The outer face of the robot's mast column takes scrapes from hoses and pipework. Give it a renewable face that also blends into the mast's cap.

Heights are above ground; x is forward from the column's centreline. The column's face is 140 wide with 6 mm rounded edges, and stands from 487 to 1,148. M5 threads are ready in it at x −59, heights 651, 797, 943 and 1,088, and at x 59, heights 651 and 1,088. Screws are M5 × 8 button heads.

The cap overhangs forward. Its lower edge is at 1,124, and a recess inside it runs up to 1,148 and forward to x 105, with 2.6 mm of room beside the column. At the foot, the deck's edge lies 6 mm outside the column's face. No load but knocks. Rain, spray and heat. Sixty a year.

Being a wearing face, it should come off with six screws and cost the mast little weight. I use 2 mm 5052 sheet, laser cut flat and powder coated. It fits the recess beside the column with 0.6 mm to spare.

The sheet is 134 mm wide, so its edges lie 3 mm inside the column's. It starts at 488, 1 mm off the deck. Between 950 and 1,030 its front edge sweeps out by 24 mm, with 60 mm radii, to blend into the overhanging cap.

The top ends at 1,132, tucked 8 mm into the recess, so no edge shows there to catch a branch. With the screws out, the foot swings out past the deck's edge, and the sheet draws down 8 mm out of the recess.

Left bare, the front edge would catch. From 960 up to the cap it stands as much as 21 mm forward of the column, and with nothing behind it a hose or branch could hook there. Run straight up at x 67, the edge would no longer blend into the overhang, so the sweep stays and the corner behind it is filled. A wedge of the same alloy does it, from 967 to 1,122: flush with the swept edge at the sheet, and tapering to 1 mm thick 40 mm in along the column's front, so that a hose slides off. It stands 1 mm clear of the column, whose width varies a little. With the sheet clamped flat, it is TIG welded on all round before coating. The seam is dressed flush in front, and behind it is no more than 3 mm, which clears the column's rounded edge. The wedge adds about 0.16 kg and comes off with the sheet. Holes of 5.5 mm match the column's threads. Three slanted slots, 46 × 14 mm, stand near the top.

The model, in FreeCAD:

```python
"""Mast cover, with the wedge behind its front edge."""

import math

import FreeCAD as App
import Part
from FreeCAD import Vector

CLEAR = {3: 3.4, 4: 4.5, 5: 5.5, 6: 6.6, 8: 9, 10: 11, 12: 13.5}
DECK_Z = 487
COLUMN = (60, 140)
COVER_T = 2
COVER_SCREWS = [(-59, z) for z in (651, 797, 943, 1088)] + [(59, z) for z in (651, 1088)]
COVER_SLOTS = [(-32, z) for z in (994, 1035, 1076)]
WEDGE_SPAN, WEDGE_REACH = (967, 1122), 40
CAP_Z = 1124


def outline(*corners):
    """A closed polygon; each corner (x, y, r) is rounded."""
    points = [Vector(x, y, 0) for x, y, radius in corners]
    arcs = []
    for i, point in enumerate(points):
        radius = corners[i][2]
        before = (points[i - 1] - point).normalize()
        after = (points[(i + 1) % len(points)] - point).normalize()
        half_angle = before.getAngle(after) / 2
        setback = radius / math.tan(half_angle)
        middle = (before + after).normalize() * (radius / math.sin(half_angle) - radius)
        arcs.append((point + before * setback, point + middle, point + after * setback))
    edges = []
    for i, arc in enumerate(arcs):
        edges.append(Part.Arc(*arc).toShape())
        edges.append(Part.LineSegment(arc[2], arcs[(i + 1) % len(arcs)][0]).toShape())
    return Part.Face(Part.Wire(edges))


def cover_face():
    """The outline that the sheet and its wedge share."""
    half, bottom, top = COLUMN[1] / 2 - 3, DECK_Z + 1, CAP_Z + 8
    return outline((-half, bottom, 2), (half, bottom, 2), (half, 950, 60), (half + 24, 1030, 60), (half + 24, top, 2), (-half, top, 2))


def slot_face(length, width):
    """A slot along X, centred on the origin; length is overall."""
    r = width / 2
    dx = length / 2 - r
    return Part.Face(Part.Wire([
        Part.LineSegment(Vector(-dx, -r, 0), Vector(dx, -r, 0)).toShape(),
        Part.Arc(Vector(dx, -r, 0), Vector(dx + r, 0, 0), Vector(dx, r, 0)).toShape(),
        Part.LineSegment(Vector(dx, r, 0), Vector(-dx, r, 0)).toShape(),
        Part.Arc(Vector(-dx, r, 0), Vector(-dx - r, 0, 0), Vector(-dx, -r, 0)).toShape(),
    ]))


def make_mast_cover():
    """The column's left face, which widens toward the cap; X is forward, Y up."""
    cover = cover_face().extrude(Vector(0, 0, COVER_T))
    cutters = [Part.makeCylinder(CLEAR[5] / 2, COVER_T, Vector(x, y, 0)) for x, y in COVER_SCREWS]
    for x, y in COVER_SLOTS:
        slot = slot_face(46, 14).extrude(Vector(0, 0, COVER_T))
        slot.Placement = App.Placement(Vector(x, y, 0), App.Rotation(Vector(0, 0, 1), -35))
        cutters.append(slot)
    cover = cover.cut(cutters)
    return cover.fuse(make_cover_wedge()).removeSplitter()  # welded on


def make_cover_wedge():
    """Fills the corner between the swept edge and the column's front, so that no hose hooks there."""
    (foot, top), back, end = WEDGE_SPAN, COLUMN[1] / 2 + 1, COVER_T + WEDGE_REACH
    corners = [(back, COVER_T), (back + 21, COVER_T), (back + 1, end), (back, end), (back, COVER_T)]
    profile = Part.Face(Part.makePolygon([Vector(x, foot, z) for x, z in corners]))
    wedge = profile.extrude(Vector(0, top - foot, 0))
    return wedge.common(cover_face().extrude(Vector(0, 0, 2 * WEDGE_REACH)))  # flush with the sheet's edge


result = make_mast_cover()
Part.show(result)
```
